A spraying drone carries 22 litres of pesticide in this lift-out tank, which needs a handle and should drain nearly empty. From the centreline, y astern and z up from the support pads: six 20 mm pads lie at (±133, 98), (±110, -42) and (±133, -176); between them the frame's upper plate is open from y = -59 to 119, 234 mm wide at most, 172 in front and 202 behind, and its lower plate, at z = -57, has this opening 3 mm further ahead. Latches 18 mm wide pivot at x = ±139, y = 72 and swing in from ahead to x = ±97, undersides at z = -63. A 22 mm outlet bush sits at y = 24, with 28 mm of coupling below it and the ground at z = -430; a neck with a 118 mm spigot is welded on at y = 161, z = 300. The canopy ends at y = -233, or -203 at its sides, and the battery needs everything astern of y = 144 up to z = 75. Whip antennas, 6 mm thick, stand at (±183, -176) up to z = 74. Landings reach 4 g; 300 a year.

A hollow, one-piece vessel with a handle, at 300 a year, suits rotational moulding: the tool is cheap and needs no core. HDPE resists the chemicals and welds to the neck. The wall is 3 mm.

- **Body:** 354 mm wide, resting on the pads. Its back is cut away below z = 112 to clear the battery.
- **Sump:** in place, it has 3 mm to spare all round in the upper plate's opening (1.8 mm inside its rubber trim), but only about 1 mm at the lower one's rear corners. On the way in or out, its back just touches the lower plate's edge, so the tank must be held slightly forward. Its floor slopes to the outlet at z = -328, so little stays behind but a film on the body's level floor and a few millimetres round the outlet's raised lip.
- **Latch pockets:** 21 mm deep and 62 mm long, for the latches' swing. Their ledges lie 0.5 mm under the latches. They open sideways, as the mould's halves part, so no loose pieces are needed.
- **Stiffness:** four beads, 8 mm deep, cross the sump's back. Shallow sunk panels stiffen the flanks and the floor.
- **Level:** a groove in the left flank marks 22 litres. The shell holds far more, so the user must heed it.

The filler's opening is routed and the outlet drilled after moulding.

The model, in build123d:

```python
"""Tank. Here z is measured up from the ground: the support pads' tops, the brief's z = 0, lie at z = 430.09."""

import functools
import math
from build123d import *

LOW = (Align.CENTER, Align.CENTER, Align.MIN)
SIDES = (1, -1)
ARM_Z = 398
PLATE_T = 2.28
FRAME_GAP = 47.625
FLOOR_Z, ROOF_Z = ARM_Z - FRAME_GAP / 2, ARM_Z + FRAME_GAP / 2
BELLY_Z, DECK_Z = FLOOR_Z - PLATE_T, ROOF_Z + PLATE_T
SEAT_PAD_H = 6
LATCH_T = 4.76
LATCH_SLEEVE = (8, 4.3, 5)
LATCH_Z = BELLY_Z - (LATCH_SLEEVE[2] + LATCH_T) / 2
TANK_WALL, TANK_R, TANK_BLEND = 3, 12, 4
TANK_SEAT_Z, TANK_DECK_Z, TANK_EAVE_Z = DECK_Z + SEAT_PAD_H, 653, 542
FILL_Z, FILL_MARK_Y, FILL_MARK_L, FILL_MARK_R = 535, 30, 120, 3  # a groove in the left flank marks the rated 22 litres
TANK_BACK = 128
TANK_PLAN = [(136, -230), (177, -191), (177, -93), (156, -78), (156, 234)]
TANK_SHOULDER = ((108, -85, 651), (0.78, -0.1, 1))  # a point and the outward normal
TANK_BROW = ((0, -90, TANK_DECK_Z), (0, -0.4, 1))
TANK_TOWER_HALF, TANK_TOWER_SIDE = 134, [(50, 590), (104, 717), (230, 721), (240, 739), (268, 739), (246, 690), (226, 590)]
TANK_PAD_HALF, TANK_PAD_SIDE = 91, [(-227, 560), (-227, 612), (-190, 640), (-106, 663), (-70, 638), (-70, 560)]
SUMP_PLAN = [(84, -56), (114, 6), (114, 102), (100, 116)]
SUMP_EDGE_Z, SUMP_Z, SUMP_FLAT, OUTLET_Y, OUTLET_D = 144, 102, 30, 24, 22
TANK_PANELS = [(114, 54, 268, 56, 172), (TANK_TOWER_HALF, 166, 684, 96, 34)]  # sunk panels: side, centre y and z, length, height
TANK_FLOOR_PANEL, TANK_FLOOR_PANELS_X = (-142, 64, 120), (-80, 0, 80)  # they stiffen the floor: centre y, width, length
TANK_PANEL_DEPTH = 2.5
SUMP_BEADS, SUMP_BEAD_PITCH = 4, 60  # beads across the sump's back, from the bottom plate down, keep it flat when full
SUMP_BEAD_R, SUMP_BEAD_DEPTH, SUMP_BEAD_EDGE = 16, 8, 6
LEDGE_Y, LEDGE_POCKET, LEDGE_R, LEDGE_EDGE, LEDGE_Z = 59, (21, 62, 22), 4, 6, LATCH_Z - 0.5  # in each flank of the sump: deep, long, high
HANDLE_HALF, HANDLE_T, HANDLE_PATH = 21, 28, [(44, 630), (72, 719), (-50, 721), (-152, 618)]
NECK_Y = 161
NECK_FOOT_D = 132
NECK_FOOT_Z = 730
NECK_HOLE_D = 118


def mirrored(half):
    """A whole outline from the corners of its +x half."""
    return [*half, *((-x, y) for x, y in reversed(half) if x)]


def outline(corners, inset=0, radius=0):
    """The face within some corners, drawn in all round and with its corners rounded."""
    area = sum(a[0] * b[1] - a[1] * b[0] for a, b in zip(corners, [*corners[1:], corners[0]]))
    with BuildSketch() as sketch:
        Polygon(*(corners if area > 0 else corners[::-1]), align=None)
        if inset:
            offset(amount=-inset, kind=Kind.INTERSECTION)
        if radius:
            fillet(sketch.vertices(), radius)
    return sketch.face()


def turned(profile):
    """The solid that a profile of (radius, z) corners sweeps about z."""
    with BuildPart() as solid:
        with BuildSketch(Plane.XZ):
            Polygon(*profile, align=None)
        revolve(axis=Axis.Z)
    return solid.part


def drill(holes):
    """Cuts holes given as (mouth, direction, diameter, depth) into the piece being built."""
    for mouth, direction, d, depth in holes:
        with Locations(Plane(mouth, z_dir=direction).offset(-1)):
            Cylinder(d / 2, depth + 1, align=LOW, mode=Mode.SUBTRACT)


@functools.cache
def tank_cores():
    """The tank's blocks, each smaller all round by the radius of its edges."""
    r = TANK_R
    with BuildPart() as body:
        extrude(Pos(Z=TANK_SEAT_Z + r) * outline(mirrored(TANK_PLAN), r), TANK_DECK_Z - TANK_SEAT_Z - 2 * r, dir=(0, 0, 1))
        (x, y, z), (nx, ny, nz) = TANK_SHOULDER
        for at, normal in (TANK_BROW, *(((side * x, y, z), (side * nx, ny, nz)) for side in SIDES)):
            split(bisect_by=Plane(at, z_dir=normal).offset(-r), keep=Keep.BOTTOM)
        with Locations((0, TANK_BACK - r, TANK_EAVE_Z + r)):  # room for the battery
            Box(400, 200, 200, align=(Align.CENTER, Align.MIN, Align.MAX), mode=Mode.SUBTRACT)
    with BuildPart() as sump:
        extrude(Pos(Z=SUMP_Z + r) * outline(mirrored(SUMP_PLAN), r), TANK_SEAT_Z - SUMP_Z + 40, dir=(0, 0, 1))
        half, front, back = SUMP_PLAN[1][0], SUMP_PLAN[0][1], SUMP_PLAN[-1][1]
        for dx, dy, reach in ((1, 0, half), (-1, 0, half), (0, -1, OUTLET_Y - front), (0, 1, back - OUTLET_Y)):
            slope = (SUMP_EDGE_Z - SUMP_Z) / (reach - SUMP_FLAT)
            split(bisect_by=Plane((dx * SUMP_FLAT, OUTLET_Y + dy * SUMP_FLAT, SUMP_Z), z_dir=(dx * slope, dy * slope, -1)).offset(-r), keep=Keep.BOTTOM)
    cores = [body.part, sump.part]
    for side, half in ((TANK_TOWER_SIDE, TANK_TOWER_HALF), (TANK_PAD_SIDE, TANK_PAD_HALF)):
        with BuildPart() as block:
            extrude(Plane.YZ * outline(side, r), half - r, both=True)
        cores.append(block.part)
    with BuildPart() as handle:
        with BuildSketch(Plane.YZ):
            with BuildLine():
                FilletPolyline(*HANDLE_PATH, radius=HANDLE_T / 2 + 6)
                offset(amount=HANDLE_T / 2 - r, side=Side.BOTH, kind=Kind.ARC)
            make_face()
        extrude(amount=HANDLE_HALF - r, both=True)
    return [*cores, handle.part]


def grown(core, by):
    with BuildPart() as block:
        add(core)
        offset(amount=by, kind=Kind.ARC)
    return block.part


@functools.cache
def tank_body(wall=0.0):
    """The tank as its mould shapes it, solid; with a wall, the room inside."""
    body, lower, *blocks = (grown(core, TANK_R - wall) for core in tank_cores())
    deep, long, high = LEDGE_POCKET
    with BuildPart() as pocket:
        Box(2 * (deep + wall), long + 2 * wall, high + 2 * wall)
        fillet(pocket.edges(), LEDGE_R + wall)
    with BuildPart() as sump:
        add(lower)
        with Locations(*((side * SUMP_PLAN[1][0], LEDGE_Y, LEDGE_Z + high / 2) for side in SIDES)):
            add(pocket.part, mode=Mode.SUBTRACT)
        fillet(sump.edges(Select.NEW), LEDGE_EDGE - wall)
        with Locations(*((0, SUMP_PLAN[-1][1] + SUMP_BEAD_R - SUMP_BEAD_DEPTH, BELLY_Z + PLATE_T / 2 - i * SUMP_BEAD_PITCH) for i in range(SUMP_BEADS))):
            Cylinder(SUMP_BEAD_R + wall, 2 * SUMP_PLAN[1][0], rotation=(0, 90, 0), mode=Mode.SUBTRACT)
        fillet(sump.edges(Select.NEW), SUMP_BEAD_EDGE - wall)
    foot, top, shift = NECK_FOOT_D / 2 - wall, NECK_FOOT_Z - wall, wall * math.tan(math.radians(22.5))
    boss = Pos(0, NECK_Y) * turned([(0, TANK_DECK_Z), (foot, TANK_DECK_Z), (foot, top - 1), (foot - 1, top), (0, top)])
    panels = [(Plane((side * x, y, z), x_dir=(0, 1, 0), z_dir=(side, 0, 0)), length, high) for x, y, z, length, high in TANK_PANELS for side in SIDES]
    panels += [(Plane((x, TANK_FLOOR_PANEL[0], TANK_SEAT_Z), x_dir=(1, 0, 0), z_dir=(0, 0, -1)), *TANK_FLOOR_PANEL[1:]) for x in TANK_FLOOR_PANELS_X]
    with BuildPart() as tank:
        add(body)
        fillet(tank.edges().filter_by(lambda edge: edge.is_interior), TANK_BLEND + wall)
        for block in (sump.part, *blocks, boss):
            add(block)
            fillet(tank.edges(Select.NEW), TANK_BLEND + wall)
        for plane, length, high in panels:
            with BuildSketch(plane.offset(-TANK_PANEL_DEPTH - wall)):
                RectangleRounded(length - 8 + 2 * shift, high - 8 + 2 * shift, 5 + shift)
            extrude(amount=TANK_PANEL_DEPTH + 0.5, taper=-45, mode=Mode.SUBTRACT)
        with BuildSketch(mode=Mode.PRIVATE) as mark:
            SlotCenterToCenter(FILL_MARK_L, 2 * (FILL_MARK_R + wall), rotation=90)
            split(bisect_by=Plane.YZ)
        with Locations((TANK_PLAN[-1][0] + FILL_MARK_R / 2, FILL_MARK_Y, FILL_Z)):
            add(revolve(mark.sketch_local, Axis.Y, mode=Mode.PRIVATE), mode=Mode.SUBTRACT)
    return tank.part


TANK_OPENINGS = [((0, NECK_Y, NECK_FOOT_Z), (0, 0, -1), NECK_HOLE_D, 4), ((0, OUTLET_Y, SUMP_Z), (0, 0, 1), OUTLET_D, 12)]

outside, room = tank_body(), tank_body(TANK_WALL)
with BuildPart() as tank:
    add(outside)
    add(room, mode=Mode.SUBTRACT)
    drill(TANK_OPENINGS)

result = tank.part
```
